In the leg rest of a massage chair, three upright steel fins, 5 mm thick, stand between and beside the calves and must be joined to two leg tubes behind them. The tubes are 20 mm wide and centred 150 mm either side of the middle, the fins stand at the middle and at 221 mm either side, with roots from 33 to 111 mm below the knee hinge, and cushions reaching out to 247 mm hide everything. An air cell pushes each outer fin sideways with 310 N, 162 mm in front of its root, and two thin heater leads pass to the front at 102 mm below the hinge, 33.5 mm to one side of the middle and 187.5 mm to the other; 3,000 a year.

The outer fins stand 58.5 mm outside the tubes, so the link between them is bent like a shelf. A flat S235 plate, 82 × 472 × 5 mm, crosses both tubes and gives every fin its full root length to weld on.

Each outer fin brings 310 × 162 = 50,200 N mm. The weakest section is at the outer lead hole, where 72 mm of width remain: 50,200 / (72 × 5² / 6) = 167 MPa, against a yield of 235. At 4 mm it would be 261 MPa, so 5 mm stays.

The plate ends 12.5 mm beyond the outer fins and 11 mm inside the cushions' sides. Two 10 mm holes take grommets for the heater leads. Laser cutting makes outline and holes in one go, with corners rounded to 6 mm, and the plate is powder coated with its frame.

CAD program (FreeCAD, mm):

```python
"""Calf plate, laid flat: x runs down the leg tubes from the knee hinge, y to the sitter's left, z forward from the tubes' front faces."""

import FreeCAD as App
import Part
from FreeCAD import Vector

SIDES = (-1, 1)
CALF_PLATE_U = (30, 112)
CALF_PLATE_T = 5
BOLSTER_Y = (-221, 0, 221)
HEATER_PORT = (CALF_PLATE_U[1] - 10, 77)
HEATER_PORT_D = 10


def make_calf_plate():
    width = 2 * BOLSTER_Y[2] + 30
    plate = Part.makeBox(CALF_PLATE_U[1] - CALF_PLATE_U[0], width, CALF_PLATE_T, Vector(CALF_PLATE_U[0], -width / 2, 0))
    corners = [e for e in plate.Edges if e.BoundBox.ZLength > CALF_PLATE_T / 2]
    plate = plate.makeFillet(6, corners)
    ports = [
        Part.makeCylinder(HEATER_PORT_D / 2, CALF_PLATE_T + 2, Vector(HEATER_PORT[0], side * BOLSTER_Y[2] / 2 - HEATER_PORT[1], -1))
        for side in SIDES
    ]
    return plate.cut(ports)


result = make_calf_plate()
Part.show(result)
```
